- A thin round skirt hangs under a turning load plate and hides the works below. This part joins the two.
- Datum: the plate's turning axis and its flat underside.
- Skirt: rolled steel sheet, 540 mm outside, 1.5 mm thick, 69 mm high, 1.4 kg. It has to hang square and concentric.
- Plate: aluminium, 610 mm across its narrow side. It has six M4 threads on a 514 mm circle, equally spaced.
- A fixed guard below reaches up to 7 mm under the plate and out to 261 mm from the axis. Nothing may touch it, screw heads included.
- The plate turns at 45 degrees a second and is lifted off for repairs.
- Light grey finish, to match the skirt.
- 300 wanted yearly.

Only about 2.5 kg hangs here, so height decides, not strength. Flange and screw heads together have 7 mm before they meet the guard. A flat ring of 1.9 mm sheet with 2.2 mm button heads takes 4.1 and leaves 2.9.

The ring is laser-cut from DC01, like the skirt, so the two are welded and powder-coated as one piece. Cutting it flat also makes true circles, but none of them lies at the skirt's 540 mm, so the ring by itself neither rounds the skirt nor centres it. A welding jig has to do both: it centres on the ring's bore and holds the skirt round, at 537 mm inside, until it is welded on.

The bore is 496 mm, leaving 6.7 mm of metal inside the screw holes. The six 4.5 mm holes lie inside the skirt, so no screws show from the side, and the heads stay about 8 mm from its wall. The outside diameter is 585 mm. That gives a 22 mm ledge outside the skirt for the weld, away from the screws, and stays within the plate's width.

The model, in build123d:

```python
"""Shroud flange. z = 0 is its lower face, where the skirt is welded on; its upper face, at z = 1.9, lies against the plate."""

from math import cos, radians, sin
from build123d import *

GA14 = 1.9
CLEAR = {3: 3.4, 4: 4.5, 5: 5.5, 6: 6.6, 8: 9, 10: 11}  # clearance holes
SHROUD_FLANGE_D = 585
SHROUD_FLANGE_BORE = 496
SHROUD_PCD = 514


def polar(r, angle):
    return r * cos(radians(angle)), r * sin(radians(angle))


def ring_of(pcd, count, start=0):
    return [polar(pcd / 2, start + 360 * k / count) for k in range(count)]


def circles(points, d):
    with Locations(*points):
        Circle(d / 2, mode=Mode.SUBTRACT)


SHROUD_BOLTS = ring_of(SHROUD_PCD, 6)

with BuildPart() as part:
    with BuildSketch():
        Circle(SHROUD_FLANGE_D / 2)
        Circle(SHROUD_FLANGE_BORE / 2, mode=Mode.SUBTRACT)
        circles(SHROUD_BOLTS, CLEAR[4])
    extrude(amount=GA14)

result = part.part
```
